We need the front half of the bare head on which the next busbar trunking length lands. Heights are from the casing's end, depths from the bars' plane.
- Casing: 144.8 × 52.8 mm inside, front corners of 2 mm inside radius, 0.6 mm steel.
- Back half of the head: 1.5 mm sides flush against the casing's inside, starting 5 mm in front of the plane. Two 3 mm rivets a side, at 14 and 48 mm up, join the halves and must allow for depth tolerance.
- Next length: two M6 bolts, 52 mm either side of centre, square to the front, come to rest 13 mm up. Their nuts clamp this wall forward with 6 kN each.
- Its sleeve opening, 151 × 59 mm, must be found from 5 mm off, before the blades, whose tips are 63 mm up. Nothing may pass 84 mm.
- Its two earth leaves press on the head's sides, 38 mm up, with 35 N a finger. One finger a side bears on this half, 5 to 22 mm in front of the plane, and needs unpainted metal.
- An insulator's lugs, 8 × 2 mm, need holes at ±54 mm, 11 mm down. The insulator fills the head up to 2 mm above the casing's end, and a rubber collar's lip grips the outside to the same height.

12,000 a year.

The part must locate, clamp, guide and carry earth, so it is one channel of 1.5 mm galvanised steel from a progressive die, and is never painted. It reaches 18 mm into the casing for spot welds.

Two slots, 6.6 mm wide and open at the top, have their floors 10 mm up, where an M6 bolt centred at 13 mm rests. The outer side of each slot rises to 42 mm and leads the bolt in.

At each side a post and a strip of side wall rise to 79 mm, 16 mm above the blade tips. Their last 14 mm lean in by 8°, or 2 mm. With the 3.1 mm between spigot and sleeve, that catches 5 mm of offset. The corners are slit above 63 mm, because a closed corner couldn't lean both ways.

The sides step inward by one thickness to lap inside the back half, so the outside stays flush for the earth leaves. The lap starts 3 mm up, 1 mm clear of the insulator. Rivet holes of 3.6 mm let the halves shift before riveting.

The model, in CadQuery:

```python
"""Head spigot front. Bare steel wall with two open slots for the next length's bolts, and the front part of both tongues."""

from math import cos, radians, tan
import cadquery as cq

WIDTH, DEPTH = 146, 54
END_BACK = 68  # from a joint's middle to the casing's end
SIDES = (-1, 1)
WALL = 2
PLAY = 0.2
SMALL_R = 1
CASING_T = 0.6
FACE_Y = DEPTH / 2
INSIDE_X, INSIDE_Y = WIDTH / 2 - CASING_T, FACE_Y - CASING_T
SPIGOT_T, SPIGOT_R, SPIGOT_IN = 1.5, 1.5, 18
SPIGOT_OUT = 22
SPIGOT_X, SPIGOT_Y = INSIDE_X - SPIGOT_T / 2, INSIDE_Y - SPIGOT_T / 2
TONGUE_H = 79
CHEEK_H = 42
FRONT_POST_W = 9
TIP_H, TIP_ANGLE, TIP_SLIT = 14, 8, 4  # the tongues' corners are slit, so that sides and posts all lean in
TIP_X, TIP_Y = INSIDE_X - TIP_SLIT, INSIDE_Y - TIP_SLIT
LAP, JOGGLE = 10, 2.5  # the halves of head and sleeve overlap at mid-side
LAP_FROM, LAP_TO = 3, 63
LAP_RIVET_OUT, LAP_HOLE = (14, 48), 3.6  # two rivets in each lap bond the head's halves; the inner holes have play
SLOT_LEAD, CORNER_R, NOTCH_R = 3, 1.5, 3
BOLT_X, BOLT_BACK = 52, 55  # from the joint's middle
BOLT_D, BOLT_HOLE = 6, 6.6  # M6 in holes and slots to ISO 273 medium
BOLT_OUT = END_BACK - BOLT_BACK
SLOT_IN, SLOT_OUT, SLOT_FLOOR = BOLT_X - BOLT_HOLE / 2, BOLT_X + BOLT_HOLE / 2, BOLT_OUT - BOLT_D / 2
HEAD_CUT = [(INSIDE_X - FRONT_POST_W, CHEEK_H), (SLOT_OUT + SLOT_LEAD, CHEEK_H), (SLOT_OUT, CHEEK_H - SLOT_LEAD), (SLOT_OUT, SLOT_FLOOR),
            (SLOT_IN, SLOT_FLOOR), (SLOT_IN, SPIGOT_OUT - SLOT_LEAD), (SLOT_IN - SLOT_LEAD, SPIGOT_OUT)]  # upper edge of the head's front, right half
LUG_X, LUG_W = 54, 8  # the end insulator's lugs
COLLAR_LIP = 2
END_H = 14


def slope(angle):
    return tan(radians(angle))


def front(level=0):
    """An upright plane, so far toward the front."""
    return cq.Workplane("XZ").workplane(offset=level)


def both_sides(points):
    """The right half of an outline, followed by its left half."""
    return [*points, *[(-x, y) for x, y in reversed(points)]]


def bent(points, thickness, radius, plane):
    """The section of a sheet that is bent at each point, with that inside radius."""
    points = [cq.Vector(x, y) for x, y in points]
    ways = [(b - a).normalized() for a, b in zip(points, points[1:])]
    middle_r = radius + thickness / 2
    # points along the sheet's middle, each with its direction; three for each bend
    path = [(points[0], ways[0])]
    for corner, way_in, way_out in zip(points[1:], ways, ways[1:]):
        half = way_in.getAngle(way_out) / 2
        back = middle_r * tan(half)
        inward = (way_out - way_in).normalized()
        path += [
            (corner - way_in * back, way_in),
            (corner + inward * (middle_r / cos(half) - middle_r), (way_in + way_out).normalized()),
            (corner + way_out * back, way_out),
        ]
    path.append((points[-1], ways[-1]))

    left, right = [[(p.x - d * way.y, p.y + d * way.x) for p, way in path] for d in (thickness / 2, -thickness / 2)]
    section = plane.moveTo(*right[0])
    for side in (left, right[::-1]):
        section = section.lineTo(*side[0])
        for i in range(1, len(side) - 1, 3):
            section = section.lineTo(*side[i]).threePointArc(side[i + 1], side[i + 2])
        section = section.lineTo(*side[-1])
    return section.close()


def rounded(points, radius, plane):
    """A punch's outline with all its corners rounded."""
    outline = cq.Sketch().polygon([*points, points[0]]).vertices().fillet(radius).reset()
    return plane.placeSketch(outline)


def corner_notches(x, y, floor, mouth):
    """Take both bends out of a spigot between two heights, from x on its wall to y on its sides."""
    wall = [(x, floor), (WIDTH, floor), (WIDTH, mouth), (x, mouth)]
    side = [(-y, floor), (-DEPTH, floor), (-DEPTH, mouth), (-y, mouth)]
    return (
        rounded(wall, SMALL_R, front(y + SMALL_R)).extrude(DEPTH)
        .union(rounded(side, SMALL_R, cq.Workplane("YZ").workplane(offset=x + SMALL_R)).extrude(DEPTH))
        .mirror("YZ", union=True)
    )


def tongue_tips(edge, post):
    """The tips of both sides, from that edge on, and of both posts; they lean in to find the sleeve."""
    lean = [(0, LAP_TO + SMALL_R), (0, TONGUE_H - TIP_H), (TIP_H * slope(TIP_ANGLE), TONGUE_H)]
    side_tip = bent([(SPIGOT_X - back, z) for back, z in lean], SPIGOT_T, SPIGOT_R, front(-edge)).extrude(TIP_Y + edge)
    post_tip = bent([(back - SPIGOT_Y, z) for back, z in lean], SPIGOT_T, SPIGOT_R,
                    cq.Workplane("YZ").workplane(offset=post)).extrude(TIP_X - post)
    return (
        side_tip.union(post_tip)
        .edges().filter(lambda e: e.Center().z > TONGUE_H - SPIGOT_T and abs(e.Length() - SPIGOT_T) < 0.01)
        .fillet(CORNER_R)
        .mirror("YZ", union=True)
    )


seam = -LAP / 2 - SPIGOT_T / 2
edge, top = seam - JOGGLE - SPIGOT_T, TONGUE_H + LAP

side = [(SPIGOT_X - SPIGOT_T, LAP / 2), (SPIGOT_X - SPIGOT_T, seam), (SPIGOT_X, seam - JOGGLE), (SPIGOT_X, -SPIGOT_Y)]
spigot = bent(both_sides(side), SPIGOT_T, SPIGOT_R, cq.Workplane("XY").workplane(offset=-SPIGOT_IN)).extrude(SPIGOT_IN + LAP_TO + SMALL_R)
spigot = spigot.cut(rounded(both_sides([(HEAD_CUT[0][0], top), *HEAD_CUT]), NOTCH_R, front()).extrude(DEPTH))

for near, far in ((LAP_TO, top), (LAP_FROM, -top)):  # the joggled lap is a tab between collar and tip
    punch = [(edge, near), (LAP, near), (LAP, far), (edge, far)]
    spigot = spigot.cut(rounded(punch, SPIGOT_T / 2, cq.Workplane("YZ")).extrude(WIDTH, both=True))

# slots for the end insulator's lugs
lug_slots = (
    front()
    .pushPoints([(s * LUG_X, COLLAR_LIP - END_H + WALL / 2) for s in SIDES])
    .rect(LUG_W + 2 * PLAY, WALL + 2 * PLAY)
    .extrude(DEPTH)
)
lap_holes = (
    cq.Workplane("YZ")
    .pushPoints([(0, z) for z in LAP_RIVET_OUT])
    .circle(LAP_HOLE / 2)
    .extrude(WIDTH, both=True)
)
spigot = (
    spigot.cut(lug_slots)
    .cut(lap_holes)
    .cut(corner_notches(TIP_X, TIP_Y, LAP_TO, top))
    .union(tongue_tips(edge, HEAD_CUT[0][0]))
)

result = spigot
```
